When a switch box is pushed onto live busway, its earth connection has to touch before the power contacts, which stand 35.6 mm out from the box's rear wall. This piece makes that connection. It is fixed to bare steel on the outside of the wall by two 4 mm rivets, one 14 mm above the other. The busway's earthed face runs parallel to the plugging direction, 17 mm above the upper rivet. The piece must slide onto that face without catching, press on it for years indoors, and survive repeated plugging. 2,000 are needed a year.

A bent leaf does the whole job: a foot with two 4.2 mm holes, a right-angle bend, then an arm that stands 50 mm out, 14 mm beyond the power contacts.

The arm climbs to a crest 40 mm out and falls again to its tip. The tip enters about 2 mm below the earthed face, so it cannot butt, and the slope then presses the leaf down by about 4 mm. Phosphor bronze, 20 mm wide and 0.8 mm thick, would give 4.4 N/mm over the arm's 40 mm alone. But the load also lifts the 11 mm of foot above the upper rivet off the wall, and its bending brings this down to about 2.4 N/mm, or about 10 N. At the root that is 10 × 40 / 2.13 mm³ = 190 MPa, too much for soft strip to bear for years, so it is of spring temper. The bends have a 1.6 mm inside radius, twice the thickness, so that hard strip does not crack.

The blank is laser-cut and then formed, as 2,000 a year do not need a blanking die. Tin plating keeps both contact faces clean.

CAD program (FreeCAD, mm):

```python
"""Ground spring. It wipes the busway's earthed face before the power contacts touch, and is then bent 4 mm; it is drawn free.

y runs out from the wall's outer face, and z up from the arm's root, 11 mm above the upper rivet.
"""

from math import tan
import FreeCAD as App
import Part
from FreeCAD import Vector

RIVET_HOLE = 4.2
LEAF = 0.8
GROUND_RIVETS = (-11, -25)
X = Vector(1, 0, 0)


def bent(points, t, r):
    """The section of a bent sheet, from its centre line and inside radius."""
    points = [Vector(0, y, z) for y, z in points]
    radius = r + t / 2
    sides, starts, ends = [], [], []
    for side in (t / 2, -t / 2):
        edges = []
        at = points[0] + X.cross((points[1] - points[0]).normalize()) * side
        starts.append(at)
        for before, corner, after in zip(points, points[1:], points[2:]):
            into, out = (corner - before).normalize(), (after - corner).normalize()
            setback = radius * tan(into.getAngle(out) / 2)
            turn = 1 if into.cross(out).x > 0 else -1
            n_in, n_out = X.cross(into), X.cross(out)
            centre = corner - into * setback + n_in * (turn * radius)
            a, b, c = [centre + n * (side - turn * radius)
                       for n in (n_in, (n_in + n_out).normalize(), n_out)]
            edges.append(Part.LineSegment(at, a).toShape())
            edges.append(Part.Arc(a, b, c).toShape())
            at = c
        end = points[-1] + n_out * side
        edges.append(Part.LineSegment(at, end).toShape())
        ends.append(end)
        sides.append(edges)
    first = Part.LineSegment(starts[1], starts[0]).toShape()
    last = Part.LineSegment(ends[0], ends[1]).toShape()
    return Part.Face(Part.Wire(sides[0] + [last] + sides[1][::-1] + [first]))


section = bent([(LEAF / 2, -33), (LEAF / 2, 0), (12, 0), (40, 10), (50, 4)], LEAF, 2 * LEAF)
spring = section.translated(Vector(-10, 0, 0)).extrude(Vector(20, 0, 0))
holes = [Part.makeCylinder(RIVET_HOLE / 2, 3 * LEAF, Vector(0, -LEAF, z), Vector(0, 1, 0))
         for z in GROUND_RIVETS]

result = spring.cut(holes)
Part.show(result)
```
